The lid of a robot's gas-tight steel hull needs a face to seal and screw to. The hull is an open box with 5 mm walls; its opening spans x = ±255 and y = −459 to 503 mm from the robot's middle.

The 10 mm lid carries an O-ring on a 530 × 982 line concentric with the opening, in a groove 6 wide. It is held by 22 M8 × 20 screws: at x = ±279, seven a side from y = −362.25 at 126.75 pitch; and at y = −489 and 525, at x = ±55.8 and ±167.4. Four M12 lifting posts enter at x = ±279, y = −489 and 525. They raise 284 kg, at worst on two of them. Inside pressure can reach 60 kPa, which loads each screw with 1.4 kN. We need 60 a year, for outdoor use.

The flange must stay flat under an O-ring and give threads to the lid and the posts without letting gas out. I cut it as one frame from mild steel plate, which welds readily to the hull. The plate starts thicker and is milled to 10 mm after welding, since the heat warps it.

The opening follows the inside of the walls, 510 × 962. The side rails are 43 wide, so the screw line at 279 lies outside the wall's outer face at 260. The threads can therefore go right through: they open to the air, not into the hull. The O-ring's groove covers 262 to 268, and the M8 holes begin at 275, so the ring has unbroken metal under it.

Ten millimetres gives an M8 1.25 diameters of thread, ample for 1.4 kN. A post at worst lifts 284 × 9.81 / 2 = 1.4 kN too. The outer corners are rounded to 18.

The model, in CadQuery:

```python
"""Hull flange."""

import cadquery as cq

EYE_X = 279
EYE_Y = (-489, 525)
HULL_X = 260
HULL_Y = (-464, 508)
HULL_T = 5
FLANGE_X = 298
FLANGE_Y = (-508, 544)
FLANGE_T = 10


def grid(xs, ys):
    return [(x, y) for x in xs for y in ys]


def both(value, middle=0):
    return (middle - value, middle + value)


def block(xs, ys, zs, radius):
    """A box between these limits, with its upright edges rounded."""
    return (
        cq.Workplane("XY", origin=(sum(xs) / 2, sum(ys) / 2, min(zs)))
        .rect(xs[1] - xs[0], ys[1] - ys[0])
        .extrude(zs[1] - zs[0])
        .edges("|Z")
        .fillet(radius)
    )


INNER_X = HULL_X - HULL_T
INNER_Y = (HULL_Y[0] + HULL_T, HULL_Y[1] - HULL_T)
POSTS = grid(both(EYE_X), EYE_Y)
LID_BOLTS = grid(both(EYE_X), [EYE_Y[0] + (EYE_Y[1] - EYE_Y[0]) * k / 8 for k in range(1, 8)]) + grid([EYE_X * k / 5 for k in (-3, -1, 1, 3)], EYE_Y)


def make_hull_flange():
    return (
        block(both(FLANGE_X), FLANGE_Y, (0, FLANGE_T), 18)
        .cut(block(both(INNER_X), INNER_Y, (0, FLANGE_T), 6))
        .copyWorkplane(cq.Workplane("XY", origin=(0, 0, FLANGE_T)))
        .pushPoints(LID_BOLTS)
        .hole(8, FLANGE_T)  # M8
        .copyWorkplane(cq.Workplane("XY", origin=(0, 0, FLANGE_T)))
        .pushPoints(POSTS)
        .hole(12, FLANGE_T)  # M12
    )


result = make_hull_flange()
```
